In a camera mount one arm joins the joint that banks the picture to the two that tilt the camera. Measure from the point where the axes cross, with x along the lens and y to the side. Behind, at x = −350, it sits on a turning flange with a 30 mm pilot, 2.5 high, and four M5 threads on a 54 mm circle. At y = ±392 it carries the rear faces of the tilt joints, each with four M5 threads on a 72 mm circle and a 50 mm centring ring; all the screws lie at 45° to the axes. The tilt joints must be in line. Between them the camera's cradle sweeps a cylinder of 295 mm radius out to y = ±288. Each side carries about 60 N. Two leads 5 mm thick come in through the turning flange, whose bore is 22 mm, and should run hidden to the tilt joints; one is plugged in there, and the other goes on through its joint to the camera. Twelve a year.

Hidden leads and stiffness against twist both ask for a closed section, so I bend one U from 6061 tube, 80 by 40 with 3 mm walls. The 80 mm side stands upright, against the weight: 60 N × 0.41 m plus the arm itself is about 28 N·m, or 2 MPa in the plain tube. The camera's weight also twists the back of the U, but by only some 0.04°.

The back's inner face lies at x = −310, 15 mm clear of the cradle. The bends have a radius of 120 mm on the tube's middle line, so they begin at y = 292, just outside the cradle's sweep. The tube is bent in the T4 temper over a mandrel, then aged to T6.

All holes are drilled afterwards in one jig, which puts the tilt joints' centres in line. Their axes stand square to the tube's inner faces, though, and half a degree left in a bend would put the cradle some 7 mm off at the far joint's seat. So in the same jig a facing bar through the 50 mm holes skims both seats, 106 mm across, square to the common line; at one edge that may take about 1 mm of the 3 mm wall. Half a degree also moves a seat 330 mm × tan 0.5°, or 2.9 mm, sideways, which no skim can make good; so before ageing the legs are set to 784 mm apart at the seats. At each tilt joint a 50 mm hole passes through both walls, for the centring ring, the plug and a hand tool, and the four screws go through both walls too. Round each screw an aluminium sleeve, 10 mm outside and 33.9 mm long, stands between the walls, so that tightening does not crush the tube; the sleeves go in by the 50 mm hole. At the back, 10 mm holes in the far wall let a key reach the screws.

The part in FreeCAD (millimetres):

```python
"""Roll arm."""

import math
import FreeCAD as App
import Part
from FreeCAD import Vector

X, Y, Z = Vector(1, 0, 0), Vector(0, 1, 0), Vector(0, 0, 1)
CLEAR = {2: 2.2, 2.5: 2.7, 3: 3.4, 4: 4.5, 5: 5.5, 6: 6.6, 8: 9}
ROLL_FACE, TILT_FACE = -350, 282
ARM_WALL, ARM_R, ARM_ACCESS, DRIVER_ACCESS = 3, 4.5, 50, 10
ROLL_ARM_W, ROLL_ARM_T, ROLL_ARM_BEND, ROLL_ARM_OVER = 80, 40, 120, 60
JOINT_H = 110
REAR_PCD = 72
FRONT_PCD = 54
PILOT_D = 30


def circle_of(pcd, count, start=0):
    turns = [math.radians(start + 360 * k / count) for k in range(count)]
    return [(pcd / 2 * math.cos(t), pcd / 2 * math.sin(t)) for t in turns]


REAR_HOLES = circle_of(REAR_PCD, 4, 45)
FRONT_HOLES = circle_of(FRONT_PCD, 4, 45)


def rounded_rectangle(w, h, radius):
    """Face in the YZ plane, w along Y and h along Z."""
    y, z = w / 2 - radius, h / 2 - radius
    corners = []
    for k, (cy, cz) in enumerate([(y, z), (-y, z), (-y, -z), (y, -z)]):
        turns = [math.radians(90 * k + a) for a in (0, 45, 90)]
        corners.append([Vector(0, cy + radius * math.cos(t), cz + radius * math.sin(t)) for t in turns])
    edges = []
    for k, corner in enumerate(corners):
        edges.append(Part.Arc(*corner).toShape())
        edges.append(Part.LineSegment(corner[2], corners[(k + 1) % 4][0]).toShape())
    return Part.Face(Part.Wire(edges))


def tube_section(w, h, wall, radius):
    outer = rounded_rectangle(w, h, radius)
    inner = rounded_rectangle(w - 2 * wall, h - 2 * wall, radius - wall)
    return outer.cut(inner).Faces[0]


ROLL_ARM_X, ROLL_ARM_Y = ROLL_FACE + ROLL_ARM_T / 2, TILT_FACE + JOINT_H + ROLL_ARM_T / 2


def rear_holes(side, depth):
    """Holes in the tube that carries a joint, as (mouth, axis, diameter)."""
    holes = []
    for y in (TILT_FACE + JOINT_H, TILT_FACE + JOINT_H + depth):
        holes += [(Vector(x, side * y, z), Y, CLEAR[5]) for x, z in REAR_HOLES]
        holes.append((Vector(0, side * y, 0), Y, ARM_ACCESS))
    return holes


def front_holes(depth):
    """The same for the tube that a joint turns."""
    near = [(Vector(ROLL_FACE, y, z), X, CLEAR[5]) for y, z in FRONT_HOLES] + [(Vector(ROLL_FACE, 0, 0), X, PILOT_D)]
    return near + [(Vector(ROLL_FACE + depth, y, z), X, DRIVER_ACCESS) for y, z in FRONT_HOLES]


ROLL_ARM_HOLES = front_holes(ROLL_ARM_T) + rear_holes(1, ROLL_ARM_T) + rear_holes(-1, ROLL_ARM_T)

# one leg and its bend, mirrored for the other side, and the straight between
bend_x = ROLL_ARM_X + ROLL_ARM_BEND
bend_y = ROLL_ARM_Y - ROLL_ARM_BEND
centre = Vector(bend_x, bend_y, 0)

section = tube_section(ROLL_ARM_T, ROLL_ARM_W, ARM_WALL, ARM_R)
section.translate(Vector(bend_x, ROLL_ARM_Y, 0))

leg = section.extrude(X * (ROLL_ARM_OVER - bend_x))
bend = section.revolve(centre, Z, 90)
middle = section.rotated(centre, Z, 90).extrude(Y * (-2 * bend_y))
others = [s.mirror(Vector(0, 0, 0), Y) for s in (leg, bend)]
arm = middle.multiFuse([leg, bend] + others).removeSplitter()

cutters = [
    Part.makeCylinder(d / 2, 4 * ARM_WALL, mouth - axis * (2 * ARM_WALL), axis)
    for mouth, axis, d in ROLL_ARM_HOLES
]
arm = arm.cut(cutters)

result = arm
Part.show(result)
```
